This is the lower half of a submerged pump's housing. Heights are downward from the flat underside of the cover above it, whose outline and screw bosses will follow this part. A 92 mm impeller turns clockwise, seen from above, between 2 and 15 mm; its shaft and nut reach 27 mm on the axis. Water leaves upward through an 18 mm hole in the cover, 115 mm along x and 43 mm along y from the axis. A 2 mm rubber gasket seals the joint. Tapping screws 3.5 x 16 go up through this part into the cover's bosses. A strainer with an M40 x 1.5 inside thread screws on from below, and the tank's floor is at 55 mm. Pressure reaches 1.1 bar with the outlet blocked, in water at 6 to 25 °C. Volume: 5,000 a year.

A spiral chamber collects the water. Its wall starts about 3 mm from the impeller at the tongue and moves out to 62 mm from the axis in the direction of turn, then leads to the outlet. The floor is at 16 mm, 1 mm under the vanes, with a 33 mm inlet.

At 1.1 bar the plan of about 11,500 mm² is pushed down with at most some 1,260 N, or 140 N a screw on average over nine. That calls for PP with 30% glass, 3 mm walls, a 4.2 mm floor and eight ribs beneath it.

The gasket lies on a land 6.1 mm wide. Round each screw a 1.6 mm stop meets the cover, so the 2 mm rubber is squeezed by 20% however hard the screws are driven.

The chamber widens toward the cover and leaves its core straight. The strainer's thread is on the outside of the inlet neck, where split jaws can form it.

The part in CadQuery (millimetres):

```python
"""Casing."""

import math
import cadquery as cq

WALL = 3
DRAFT = 1
RIB = 2.2
CHAMBER_H = 16
FLOOR = 4.2
GASKET_GAP = 1.6
EYE_D = 33
EYE_THREAD = 40
EYE_NECK = 4
TONGUE_R = 48
VOLUTE_RISE = 14
LAND = 6.5
SCREW_OFF = 7.6
PIPE_BORE = 18
PUMP_OUTLET = (115, 43)
EYE_Z = -CHAMBER_H - FLOOR
MOUTH_Z = EYE_Z - EYE_NECK
JOINT_L = 9
CLEAR = 4


def tan(degrees):
    return math.tan(math.radians(degrees))


def polar(radius, degrees, centre=(0, 0)):
    return centre[0] + radius * math.cos(math.radians(degrees)), centre[1] + radius * math.sin(math.radians(degrees))


VOLUTE = [((0, s * VOLUTE_RISE / 4), TONGUE_R + VOLUTE_RISE * (2 + s) / 4) for s in (-1, 1)]  # two half circles: centre, radius
CASING_SCREWS = [polar(r + SCREW_OFF, a, c) for (c, r), angles in zip(VOLUTE, ((-48, 10), (92, 150, 208, 260))) for a in angles]
CASING_SCREWS += [polar(PIPE_BORE / 2 + SCREW_OFF + 5, a, PUMP_OUTLET) for a in (-135, -5)] + [(66, 64)]


def turned(points):
    """A round body from its outline (radius, z), closed along the axis."""
    outline = [(0, points[0][1]), *points, (0, points[-1][1])]
    return cq.Workplane("XZ").polyline(outline).close().revolve(360, (0, 0), (0, 1))


def volute(grow, z):
    """Plan of the pump chamber: a spiral that runs out to the delivery pipe."""
    (small, r0), (large, r1) = VOLUTE
    tongue, bottom, top = polar(r0, 66, small), (0, small[1] - r0), (0, large[1] + r1)
    end = [polar(PIPE_BORE / 2, a, PUMP_OUTLET) for a in (-95, -5, 85)]
    plan = (
        cq.Workplane("XY")
        .moveTo(*tongue)
        .lineTo(*end[0])
        .threePointArc(end[1], end[2])
        .lineTo(*top)
        .threePointArc(polar(r1, 180, large), bottom)
        .threePointArc(polar(r0, 0, small), tongue)
        .close()
        .val()
    )
    corner = min(plan.Vertices(), key=lambda v: (v.Center() - cq.Vector(*tongue)).Length)
    plan = plan.fillet2D(1.2, [corner])
    return plan.offset2D(grow)[0].moved(cq.Location(cq.Vector(0, 0, z)))


def chamber(grow=0, narrow=-CHAMBER_H, wide=-GASKET_GAP):
    """The plan, grown, with draft between two levels."""
    sections = [volute(grow + draft, z) for z, draft in ((wide, 0.4), (narrow, 0.1))]
    return cq.Workplane(obj=cq.Solid.makeLoft(sections, True))


flange = (
    cq.Workplane("XY", origin=(0, 0, -GASKET_GAP))
    .newObject([volute(LAND, -GASKET_GAP)])
    .toPending()
    .extrude(-WALL)
    .pushPoints(CASING_SCREWS)
    .circle(LAND + 0.5)
    .extrude(-WALL)
)

rib_start, rib_end = EYE_THREAD / 2, TONGUE_R + 1
ribs = (
    cq.Workplane("XY", origin=(0, 0, EYE_Z))
    .polarArray((rib_start + rib_end) / 2, 0, 360, 8)
    .rect(rib_end - rib_start, RIB)
    .extrude(MOUTH_Z - EYE_Z, taper=0.7)
)

neck = turned([
    (EYE_THREAD / 2 + 0.6, EYE_Z),
    (EYE_THREAD / 2 + 0.5, MOUTH_Z),
    (EYE_THREAD / 2, MOUTH_Z),
    (EYE_THREAD / 2, MOUTH_Z - JOINT_L + 0.7),
    (EYE_THREAD / 2 - 0.7, MOUTH_Z - JOINT_L),
])

eye_length = EYE_NECK + FLOOR + JOINT_L
eye = turned([
    (EYE_D / 2, -CHAMBER_H),
    (EYE_D / 2 - eye_length * tan(DRAFT), MOUTH_Z - JOINT_L),
])

# stops that set the gasket's squeeze
stops = cq.Workplane("XY").pushPoints(CASING_SCREWS).circle(3.5).extrude(-GASKET_GAP)
screw_holes = cq.Workplane("XY").pushPoints(CASING_SCREWS).circle(CLEAR / 2).extrude(-GASKET_GAP - WALL)

result = (
    flange
    .union(chamber(WALL, EYE_Z))
    .cut(chamber())
    .union(ribs)
    .union(neck)
    .cut(eye)
    .union(stops)
    .cut(screw_holes)
)
```
